We need 4,200 a year of a soil-cutting blade, 14 to a machine.

It bolts flat on the left face of a rotor flange, 270 mm in diameter and 10 thick. Seen from the left, the rotor turns clockwise. The flange has two 12.5 mm holes on a line parallel to a radius but 45 mm ahead of it in the direction of rotation, 60 and 108 mm out from the axis. The rotor's tube has a 38 mm radius.

The next flange is 194 mm to the left, centre to centre. A mirrored blade reaches towards yours from there, and together they must leave no uncut strip. The cutting edge is to run on a 215 mm radius; whatever trails it must stay at least 10 mm inside that circle, or it drags on uncut soil.

If one blade stops the rotor against a stone, it takes 7.4 kN at its tip. Soil is abrasive and wet, and owners change blades themselves.

The stone's force acts at the end of a leg about 100 mm to the side, so it twists the flat shank. For an 8 × 60 section, thinned by the edge bevel, I estimate around 700 MPa of shear. Mild steel yields at about a fifth of that. I use 42CrMo4 hardened to 48 HRC, which also resists wear.

The blank is laser cut, bent by 80° with a generous 28 mm inside radius, edge milled, hardened in oil, tempered to 48 HRC and painted. The leg reaches just past the middle of the 184 mm bay, so it overlaps the blade opposite by about 20 mm.

The 60 mm width lies between 15 and 75 mm ahead of the radius. At the leg's end that puts the leading edge on 215 mm and the heel on 202, 13 mm inside. The edge is bevelled at 30° from the inside, along the leg and round the bend, and keeps a 1 mm land. Two 12.5 mm holes match the flange, and the foot stops about 8 mm short of the tube.

CAD program (CadQuery, mm):

```python
"""Blade left.

The origin is at the bend, not on the rotor's axis, which lies on the +z side.
y = 0 is 45 mm ahead of the radius, and the edge on -y leads.
"""

from math import cos, radians, sin, tan
import cadquery as cq

BLADE_T, BLADE_W, BLADE_FOOT, BLADE_HOLES, BLADE_BEND, BLADE_R, BLADE_EDGE = 8, 60, 44, (60, 108), 80, 28, 30


def toward(point, length, angle):
    return point[0] + length * cos(radians(angle)), point[1] + length * sin(radians(angle))


BLADE_REACH = 100  # the cutting leg lies along x, its outer face on z = 0
SHANK = cq.Plane(
    origin=(0, 0, BLADE_T / 2),
    xDir=(0, 1, 0),
    normal=(sin(radians(BLADE_BEND)), 0, cos(radians(BLADE_BEND))),
)
BLADE_CORNER = 180  # how far out the shank's and the leg's middle planes meet
BLADE_AXIS = ((BLADE_R + BLADE_T / 2) * tan(radians(BLADE_BEND / 2)), BLADE_R + BLADE_T)  # of the bend, in x and z
BLADE_LAND = 1


def blade_blank():
    foot = toward((0, BLADE_T / 2), BLADE_CORNER - BLADE_FOOT, 180 - BLADE_BEND)
    out = -90 - BLADE_BEND  # square to the shank, away from the bend's axis
    middle = -90 - BLADE_BEND / 2
    outer = BLADE_R + BLADE_T
    blank = (
        cq.Workplane("XZ")
        .moveTo(BLADE_REACH, 0)
        .lineTo(BLADE_AXIS[0], 0)
        .threePointArc(toward(BLADE_AXIS, outer, middle), toward(BLADE_AXIS, outer, out))
        .lineTo(*toward(foot, BLADE_T / 2, out))
        .lineTo(*toward(foot, -BLADE_T / 2, out))
        .lineTo(*toward(BLADE_AXIS, BLADE_R, out))
        .threePointArc(toward(BLADE_AXIS, BLADE_R, middle), (BLADE_AXIS[0], BLADE_T))
        .lineTo(BLADE_REACH, BLADE_T)
        .close()
        .extrude(BLADE_W / 2, both=True)
    )
    holes = (
        cq.Workplane(SHANK)
        .pushPoints([(0, BLADE_CORNER - r) for r in BLADE_HOLES])
        .circle(12.5 / 2)
        .extrude(BLADE_T, both=True)
    )
    return blank.cut(holes)


def bevel():
    corner = (-BLADE_W / 2, BLADE_LAND)
    return (
        cq.Workplane("YZ", origin=(BLADE_AXIS[0], 0, 0))
        .polyline([corner, toward(corner, 20, BLADE_EDGE), (corner[0], corner[1] + 10)])
        .close()
    )


result = (
    blade_blank()
    .cut(bevel().extrude(BLADE_REACH))
    .cut(bevel().revolve(180, (0, BLADE_AXIS[1], 0), (1, BLADE_AXIS[1], 0)))
)
```
